This is the outer skin of a closed arch that passes over a vehicle's left rear tyre and joins the driver's body to the leg behind it. Take x outward from the tyre's middle, y back from its axle and z up from the floor. The tyre is 860 mm in diameter. The arch's two side plates lie between x = 50 and 150. Its rear end meets a box wall at y = -107, with the top at z = 947. Its front face stands at y = -520, down to a bottom plate at z = 313, and a 102 x 76 mm tube butts on it low down. At the foot the skin must also reach a body wall at x = -56, up to z = 550. Three cable clips with M4 screws sit on it. When the vehicle hangs from a tractor, the arch is twisted with 3.3 kN m. Twenty a year, outdoors.

Twist decides this skin. With the side plates and an inner skin it closes a box of about 95 x 59 mm between wall middles, so 3.04 mm sheet sees 3.3 kN m / (2 x 95 x 59 x 3.04 mm) = 97 MPa in shear. S355 yields in shear near 205, which leaves a factor of two and no more for bumps.

The blank is laser-cut and rolled, then welded along both side plates and powder-coated with the body. The strip is 100 mm wide. It runs level from the box wall, turns down through a 200 mm radius and drops to the bottom plate. The radius also gives the heavy battery leads a smooth bed.

Below z = 550 the sheet widens by 106 mm to the body wall, so the wall takes load from the arch's foot directly and not through the tube alone. The three clip holes are tapped M4 in the sheet: two on the level run, one on the front face.

The model, in FreeCAD:

```python
"""Body spine. The outer skin of the arch over the left wheel; below, it reaches across to the wall.

Here x starts at the vehicle's middle, so the tyre's middle lies at x = 750; y and z are as in the brief.
"""

import math
import FreeCAD as App
import Part
from FreeCAD import Vector

T3 = 3.04
T5 = 4.76
TRACK = 1500
LEG_HALF = 105
LEG_OUT = 26
LEG_INSIDE = LEG_HALF - T3
ARCH_HALF = TRACK / 2 + LEG_OUT
WALL_X = 625
WALL_KINK = -850
BODY_LOW = 310
WALL_ANGLE = math.degrees(math.atan2(ARCH_HALF - T3 - WALL_X, -LEG_HALF - WALL_KINK))
SPINE_IN, SPINE_OUT, SPINE_TOP, SPINE_R = 800, 900, 947, 200  # the closed arch over the left wheel, which joins the body to the leg
OUTRIGGER_HALF = LEG_INSIDE + T5
POST_FRONT = -520
POST_TOP = 550
SPINE_CLIPS, SPINE_FOOT_CLIP = {"Cable clip": (840, -280), "Large clip": (864, -300)}, 725  # the screws of the harness's clips


def strip():
    """The section of the bent sheet, at the spine's inner side."""
    low = BODY_LOW + T3
    bend_y, bend_z = POST_FRONT + SPINE_R, SPINE_TOP - SPINE_R

    def at(y, z):
        return Vector(SPINE_IN, y, z)

    def bend(radius):
        middle = radius * math.sqrt(0.5)
        return Part.Arc(at(bend_y, bend_z + radius), at(bend_y - middle, bend_z + middle), at(bend_y - radius, bend_z)).toShape()

    edges = [
        Part.makeLine(at(-OUTRIGGER_HALF, SPINE_TOP), at(bend_y, SPINE_TOP)),
        bend(SPINE_R),
        Part.makeLine(at(POST_FRONT, bend_z), at(POST_FRONT, low)),
        Part.makeLine(at(POST_FRONT, low), at(POST_FRONT + T3, low)),
        Part.makeLine(at(POST_FRONT + T3, low), at(POST_FRONT + T3, bend_z)),
        bend(SPINE_R - T3),
        Part.makeLine(at(bend_y, SPINE_TOP - T3), at(-OUTRIGGER_HALF, SPINE_TOP - T3)),
        Part.makeLine(at(-OUTRIGGER_HALF, SPINE_TOP - T3), at(-OUTRIGGER_HALF, SPINE_TOP)),
    ]
    return Part.Face(Part.Wire(edges))


def wall_at(y):
    """The wall's outer face, where it swings out toward the leg."""
    return WALL_X + T3 / math.cos(math.radians(WALL_ANGLE)) + (y - WALL_KINK) * math.tan(math.radians(WALL_ANGLE))


def spine_clips():
    (x, y), (large_x, large_y) = SPINE_CLIPS.values()
    return [(Vector(x, y, SPINE_TOP), Vector(0, 0, -1)), (Vector(large_x, large_y, SPINE_TOP), Vector(0, 0, -1)),
            (Vector(large_x, POST_FRONT, SPINE_FOOT_CLIP), Vector(0, 1, 0))]


wall = wall_at(POST_FRONT + T3)
spine = strip().extrude(Vector(SPINE_OUT - SPINE_IN, 0, 0))
foot = Part.makeBox(SPINE_IN - wall, T3, POST_TOP - BODY_LOW - T3, Vector(wall, POST_FRONT, BODY_LOW + T3))
part = spine.fuse(foot).removeSplitter()
for place, way in spine_clips():
    part = part.cut(Part.makeCylinder(2, T3, place, way))

result = part
Part.show(result)
```
